Design the left wing panel of a 4.75 kg hand-launched aircraft that lands on grass. Positions (x, y, z) in mm run outboard from the centreline, aft from the nose and up from the keel.

- Root rib at x = 216: y 253 to 688, its section 49 mm thick. The panel's own section there, inside the rib's rim: y 258 to 686, 46 mm thick.
- Slides on 10 mm tubes: at y 360, z 89 to x = 295, and at y 505, z 83 to x = 444.
- Lift: 45 N at 3 g. Of this, 29 N acts beyond x = 444, centred 270 mm farther out.
- Area: at least 0.21 m².
- Elevon hinge: (520, 663, 87) to (1000, 786, 84), moving 20° each way.
- Servo: 27 × 24 × 12 mm, lying flat. Its arm is 100 mm ahead of the hinge, measured square from x = 630, and reaches 24.5 mm below it.
- Servo lead leaves the root at y 481, z 82, through a 13 × 6.5 mm plug in the rib, whose tail reaches 8 mm into the panel.
- Winglet base: (1041, 699, 111) to (1038, 865, 94), leaning out 10°, held by two 8 mm tapping screws.
- 3,000 a year, cheap to replace.

A cheap, light panel at this volume is solid bead foam, steam-moulded round a 6 × 4 mm carbon spar 777 mm long. Where the longer tube ends, the moment is 29 N × 0.27 m = 7.8 N m. The spar alone would carry that at 7,800 / 17 = 460 MPa; the foam shares it, and a load test must confirm the joint.

Three slots under the spar are left by the rests that hold it in the mould. The tube channels open into a recess in the underside, so they need no long cores; a separate cover closes it.

The servo pocket is 40 × 40 mm and leaves about 10 mm of foam above at the thinnest place. Straight upstream of the arm, a rounded bump reaches 2 mm deeper, so it touches the ground before the arm while the aircraft is level. Its lowest point is 36 mm ahead of the arm: with the nose more than about 3° up (2 / 36), the arm hangs lower and can strike first.

The face ahead of the elevon leans forward 14° toward the underside to make room for down travel. The tip curls up to the winglet's base and is cut back 6 mm for a plywood plate that takes the screws.

The part in CadQuery (millimetres):

```python
"""Left wing."""

import math
import cadquery as cq
from cadquery import Vector

JOINT_X, RIB_WIDTH = 211, 5  # plane in which the root ribs meet
WING_X = JOINT_X + RIB_WIDTH
DRAFT = 2  # of the foam pieces
STATIONS = [(1 - math.cos(k * math.pi / 8)) / 2 for k in range(1, 8)]  # shares of the chord
ROOT_TOP, ROOT_BOTTOM = (99, 111, 112, 100, 86, 80, 83), (76, 70, 66, 64, 66, 71, 78)  # reflexed root section
TUBE_D = 10
TUBE_PLAY = 0.3
TUBE_END_PLAY = 1
FRONT_TUBE, REAR_TUBE = (360, 89, 590.55), (505, 83, 889)  # y, z, length
LEAD_Y = 481
LEAD_Z = 82
ROOT_PLUG = (13, 6.5, 10)
ROOT_LE, ROOT_TE, SWEEP = (258, 85), (686, 82), 26  # y, z
CURL_X, TIP_LE_Z, TIP_TE_Z = 1005, 82, 78
BREAK_X, BREAK_TE, TE_SWEEP = 520, 721, 13.5  # the trailing edge is a curve inside the break and straight outside
TE_THICK = 3
PANEL_TOP, PANEL_BOTTOM = (3.0, 5.6, 6.7, 5.6, 3.3, 1.5), (-1.9, -3.0, -3.4, -3.0, -2.3, -1.5)  # % of the chord
PANEL_STEP = 16
PANEL_ROWS = [*range(WING_X, CURL_X - PANEL_STEP, PANEL_STEP), CURL_X]
CURL_ROWS = [  # leading point, trailing point, roll, thickness against the panel's
    ((1017, 649, 84), (1017, 841, 79), 20, 1.03), ((1028, 661, 90), (1027, 847, 82), 40, 1.12),
    ((1036, 678, 99), (1034, 855, 87), 60, 1.24), ((1041, 699, 111), (1038, 865, 94), 80, 1.35)]
TIP_PLATE_T = 6
HINGE_ROOT, HINGE_TIP = (BREAK_X, 663, 86.7), (1000, 786, 83.8)
HINGE_GAP = 1
HINGE_BEVEL = 14
TAPE_WIDTH = 24
TAPE_SLOPE = -7
COVER_INSET = 42
COVER_REAR = 545
COVER_END = 495
COVER_R = 22
SPAR_D = 6
SPAR_ROOT = (240, 386, 95)
SPAR_TIP = (960, 677, 84)
SPAR_RESTS, SPAR_REST = (0.03, 0.5, 0.95), (4, 12)  # slots that the mould's rests for the spar leave
CHANNEL, CHANNEL_WIDTH = [(COVER_END - 14, 497), (630, 577)], 4
WING_HOLE, WING_HOLE_AT, WING_HOLE_FLOOR = 6, (255, 432), 96
CHANNEL_TAPE = [(490, 502, 72.2), (620, 572, 72.9)]
HORN_X = 630
SERVO_AXIS = (-100, -7)
SERVO = (27, 24, 12)
SERVO_NOSE = 6
POCKET, POCKET_X = 40, -15
SERVO_Y = SERVO_AXIS[0] - SERVO_NOSE + SERVO[1] / 2
SERVO_PLATE_T = 1.5
SERVO_BED = SERVO_AXIS[1] + SERVO[2] / 2
BUMP, BUMP_AHEAD, BUMP_Z = (10, 20, 14), 36, -12.5  # half axes of the shield that stands upstream of the arm and 2 deeper
HINGE_WAY = (Vector(HINGE_TIP) - Vector(HINGE_ROOT)).normalized()
HINGE = cq.Plane(Vector(HINGE_ROOT) + HINGE_WAY * ((HORN_X - HINGE_ROOT[0]) / HINGE_WAY.x), xDir=HINGE_WAY,
                 normal=Vector(0, 0, 1) - HINGE_WAY * HINGE_WAY.z)
HINGE_LENGTH = (Vector(HINGE_TIP) - Vector(HINGE_ROOT)).Length


def along(a, b):
    """The plane midway between a and b, with x from a to b and z upward."""
    way = (Vector(b) - Vector(a)).normalized()
    return cq.Plane((Vector(a) + Vector(b)) * 0.5, xDir=way, normal=Vector(0, 0, 1) - way * way.z)


def rolled(lead, trail, roll):
    """The direction of thickness of a section that is rolled up toward the winglet."""
    chord, up = (Vector(trail) - Vector(lead)).normalized(), Vector(-math.sin(math.radians(roll)), 0, math.cos(math.radians(roll)))
    return (up - chord * up.dot(chord)).normalized()


HINGE_TAPE = along(HINGE_ROOT, HINGE_TIP).rotated((TAPE_SLOPE, 0, 0))
SEAT_CHORD = Vector(CURL_ROWS[-1][1]) - Vector(CURL_ROWS[-1][0])
SEAT = cq.Plane(CURL_ROWS[-1][0], xDir=SEAT_CHORD, normal=SEAT_CHORD.cross(rolled(*CURL_ROWS[-1][:3])))  # x aft, y inboard
SPAR = along(SPAR_ROOT, SPAR_TIP)
SPAR_LENGTH = round((Vector(SPAR_TIP) - Vector(SPAR_ROOT)).Length)
CHANNEL_TAPE_LENGTH = round((Vector(CHANNEL_TAPE[1]) - Vector(CHANNEL_TAPE[0])).Length)
COVER_PLANE = cq.Plane((0, *FRONT_TUBE[:2]), xDir=(1, 0, 0), normal=(0, FRONT_TUBE[1] - REAR_TUBE[1], REAR_TUBE[0] - FRONT_TUBE[0]))


def prism(plane, width, length, radius, narrow, wide, x=0, y=0, draft=DRAFT, true=None):
    """A drafted, rounded block from the height narrow to the height wide, which has its nominal size at the height true."""
    grow = abs(wide - (narrow if true is None else true)) * math.tan(math.radians(draft))
    rim = cq.Sketch().rect(width + 2 * grow, length + 2 * grow).vertices().fillet(radius + grow)
    return cq.Workplane(plane).transformed(offset=(x, y, wide)).placeSketch(rim).extrude(narrow - wide, taper=draft)


def faired(rows):
    """Rows of points, with a further row on a fair curve between each two."""
    ends = [[a * 3 - b * 3 + c for a, b, c in zip(*three)] for three in (rows[:3], rows[:-4:-1])]
    wide, out = [ends[0], *rows, ends[1]], [rows[0]]
    for four in zip(wide, wide[1:], wide[2:], wide[3:]):
        out += [[((b + c) * 9 - a - d) * (1 / 16) for a, b, c, d in zip(*four)], four[2]]
    return out


def foil_points(lead, trail, up, top, bottom, edge=TE_THICK):
    """Round a section from the top of its trailing edge to the bottom; top and bottom are heights from the chord."""
    lead, trail = Vector(lead), Vector(trail)
    upper, lower = ([lead + (trail - lead) * u + up * h for u, h in zip(STATIONS, heights)] for heights in (top, bottom))
    return [trail + up * (edge / 2), *upper[::-1], lead, *lower, trail - up * (edge / 2)]


def foil(points):
    """The section through those points: one curve round the nose, and a blunt trailing edge."""
    steps = [math.sqrt(u) for u in (*STATIONS[:6], 1)]
    curve = cq.Edge.makeSpline(points, parameters=[*(-s for s in steps[::-1]), 0, *steps])
    return cq.Wire.assembleEdges([curve, cq.Edge.makeLine(points[-1], points[0])])


def tube_channels():
    return [cq.Workplane(cq.Plane((-(length + TUBE_END_PLAY) / 2, y, z), xDir=(0, 1, 1), normal=(1, 0, 0)))
            .circle((TUBE_D + TUBE_PLAY) / 2).extrude(length + TUBE_END_PLAY)
            for y, z, length in (FRONT_TUBE, REAR_TUBE)]


def root_plug_seat():
    """Room for the tails of the root plug and its socket, in the foam above them."""
    width, height, length = ROOT_PLUG
    return prism("XY", 2 * (RIB_WIDTH + length + 2), width + 2, 1.5, LEAD_Z + height / 2 + 1, LEAD_Z - 10, JOINT_X, LEAD_Y)


def leading_y(x):
    return ROOT_LE[0] + (x - WING_X) * math.tan(math.radians(SWEEP))


def root_heights(heights):
    return [z - ROOT_LE[1] - (ROOT_TE[1] - ROOT_LE[1]) * u for z, u in zip(heights[:6], STATIONS)]


def wing_rows():
    """The points of each section, from the root to the winglet's seat."""
    rows = []
    for x in PANEL_ROWS:
        share, inner = (x - WING_X) / (CURL_X - WING_X), min((x - WING_X) / (BREAK_X - WING_X), 1)
        trailing_y = ROOT_TE[0] + (BREAK_TE - ROOT_TE[0]) * inner ** 2 + max(x - BREAK_X, 0) * math.tan(math.radians(TE_SWEEP))
        chord, blend = trailing_y - leading_y(x), 1 - (1 - inner) ** 2
        top, bottom = ([chord * ((1 - blend) * r / (ROOT_TE[0] - ROOT_LE[0]) + blend * p / 100) for r, p in zip(root_heights(root), panel)]
                       for root, panel in ((ROOT_TOP, PANEL_TOP), (ROOT_BOTTOM, PANEL_BOTTOM)))
        rows.append(foil_points((x, leading_y(x), ROOT_LE[1] + (TIP_LE_Z - ROOT_LE[1]) * share),
                                (x, trailing_y, ROOT_TE[1] + (TIP_TE_Z - ROOT_TE[1]) * share), Vector(0, 0, 1), top, bottom))
    for lead, trail, roll, full in CURL_ROWS:
        size = (Vector(trail) - Vector(lead)).Length * full / 100
        rows.append(foil_points(lead, trail, rolled(lead, trail, roll), [size * p for p in PANEL_TOP], [size * p for p in PANEL_BOTTOM]))
    flat = len(PANEL_ROWS) - 1
    return [*rows[:flat], *faired(rows)[2 * flat:]]


def wing_skin():
    return cq.Solid.makeLoft([foil(row) for row in wing_rows()])


def elevon_bounds():
    """What lies behind the hinge, between the elevon's ends, with the wing's bevel."""
    lean = math.tan(math.radians(HINGE_BEVEL))
    front = [(-HINGE_GAP / 2 + lean * z, z) for z in (1, -25)]
    bevel = (cq.Workplane(cq.Plane(HINGE.origin, xDir=HINGE.yDir, normal=HINGE.xDir))
             .polyline([*front, (140, -25), (140, 1)]).close().extrude(500, both=True))
    ends = prism("XY", HINGE_TIP[0] - HINGE_ROOT[0], 400, 5, 110, 50, (HINGE_ROOT[0] + HINGE_TIP[0]) / 2, 750, draft=1, true=83)
    return bevel.intersect(ends)


def tape_seat():
    return prism(HINGE_TAPE, HINGE_LENGTH + 8, TAPE_WIDTH + 1, 1, 0, 4)


def cover_bounds():
    """The cover's outline, drafted, up to the plane of the tubes."""
    grow = (72 - 50) * math.tan(math.radians(DRAFT))  # the outline is true at the height 72
    x0, x1, rear = WING_X - 15, COVER_END + grow, COVER_REAR + grow
    front = COVER_INSET - grow / math.cos(math.radians(SWEEP))
    corners = [(x0, leading_y(x0) + front), (x1, leading_y(x1) + front), (x1, rear), (x0, rear)]
    plan = cq.Sketch().polygon([*corners, corners[0]]).vertices(">X").fillet(COVER_R + grow)
    above = cq.Workplane(COVER_PLANE).box(1200, 800, 100, centered=(True, True, False))
    return cq.Workplane("XY", origin=(0, 0, 50)).placeSketch(plan).extrude(50, taper=DRAFT).cut(above)


def bump():
    middle = HINGE.toWorldCoords((0, SERVO_AXIS[0], BUMP_Z)) - Vector(0, BUMP_AHEAD, 0)
    return cq.Solid.makeLoft(
        [cq.Wire.makeEllipse(BUMP[2] * f, BUMP[0] * f, middle - Vector(0, BUMP[1] * way * math.sqrt(1 - f * f), 0),
                             Vector(0, -1, 0), Vector(0, 0, 1))
         for way, f in ((-1, 0.25), (-1, 0.6), (-1, 0.88), (1, 1), (1, 0.88), (1, 0.6), (1, 0.25))])


def spar_room():
    start = SPAR.toWorldCoords((-SPAR_LENGTH / 2, 0, 0))
    return cq.Workplane(cq.Plane(start, xDir=SPAR.zDir, normal=SPAR.xDir)).circle(SPAR_D / 2).extrude(SPAR_LENGTH)


def wing_pockets():
    """What is sunk into the wing from below, and what from above."""
    slot = along(*[(*p, 0) for p in CHANNEL])
    under = [elevon_bounds(), cover_bounds(), *tube_channels(), root_plug_seat(),
             prism(HINGE, POCKET, POCKET, 1, SERVO_BED + SERVO_PLATE_T, -25, POCKET_X, SERVO_Y, draft=1.5),
             prism(slot, math.dist(*CHANNEL), CHANNEL_WIDTH, 1.5, 82.5, 60),
             prism(along(*CHANNEL_TAPE), CHANNEL_TAPE_LENGTH + 1, TAPE_WIDTH + 1, 1, 0, -5),
             *[prism(SPAR, *SPAR_REST[::-1], 1, -1, -35, (share - 0.5) * SPAR_LENGTH) for share in SPAR_RESTS]]
    depth = 120 - WING_HOLE_FLOOR
    over = [tape_seat(),
            cq.Workplane(SEAT).transformed(offset=(-40, -14, -TIP_PLATE_T)).box(240, 44, 20 + TIP_PLATE_T, centered=False),
            cq.Solid.makeCone(WING_HOLE / 2, WING_HOLE / 2 + depth * math.tan(math.radians(DRAFT)), depth,
                              Vector(*WING_HOLE_AT, WING_HOLE_FLOOR), Vector(0, 0, 1))]
    return under, over


def left_wing():
    under, over = wing_pockets()
    wing = cq.Workplane(obj=wing_skin()).union(cq.Workplane(obj=bump()))
    for pocket in (*under, *over, spar_room()):
        wing = wing.cut(pocket)
    return wing


result = left_wing()
```
